The cast base of a floor-mounted robot arm has a cable room that is open underneath. We need the lid that closes it, 300 a year.

- The lid lies in a round recess, Ø348 and 9 mm deep, measured up from the floor face.
- Seven M5 threads lie in the recess on a 310 mm circle, 45° apart. The eighth place, at the rear, is taken by the cable tunnel.
- A foam gasket lies between lid and recess. Spacer rings round the screws set it to 2 mm.
- The button heads are 2.75 mm high. Nothing may stand below the floor face, or the robot rocks on its plinth.
- The room behind is Ø328. The lid must press the foam evenly, also across the missing screw.
- Dust, splashed coolant and oil. It comes off for work on the cables.

The lid only has to stay flat and keep the foam pressed, so it is a plain disc of DC01 sheet, laser-cut and painted. No bend or rib is needed.

The depth of the recess settles the thickness. Foam 2, sheet 3 and screw head 2.75 make 7.75 of the 9 mm, so the heads stay 1.25 mm clear of the floor. A 5 mm sheet would put them 0.75 mm below it. Much thinner sheet would bow where the eighth screw is missing and the span between screws grows from 119 to 219 mm.

The disc is Ø346, which leaves 1 mm all round for paint and for lifting it out. The seven holes are 5.5 mm, and 15 mm of sheet remains outside them to cover the gasket.

The model, in FreeCAD:

```python
"""Bottom cover. Z = 0 is the side that presses the foam, 7 mm above the floor face; Z points down to the floor. The place without a screw is at -X, the rear."""

import math
import FreeCAD as App
import Part
from FreeCAD import Vector

M5_CLEAR = 5.5
BOTTOM_D = 346
BOTTOM_T = 3
BOTTOM_PCD = 310


def polar(r, angle):
    return r * math.cos(math.radians(angle)), r * math.sin(math.radians(angle))


def ring(pcd, count, start=0):
    return [polar(pcd / 2, start + 360 * k / count) for k in range(count)]


BOTTOM_SCREWS = ring(BOTTOM_PCD, 8, -135)[:7]

cover = Part.makeCylinder(BOTTOM_D / 2, BOTTOM_T)
holes = [Part.makeCylinder(M5_CLEAR / 2, BOTTOM_T + 2, Vector(x, y, -1)) for x, y in BOTTOM_SCREWS]
cover = cover.cut(holes)

result = cover
Part.show(result)
```
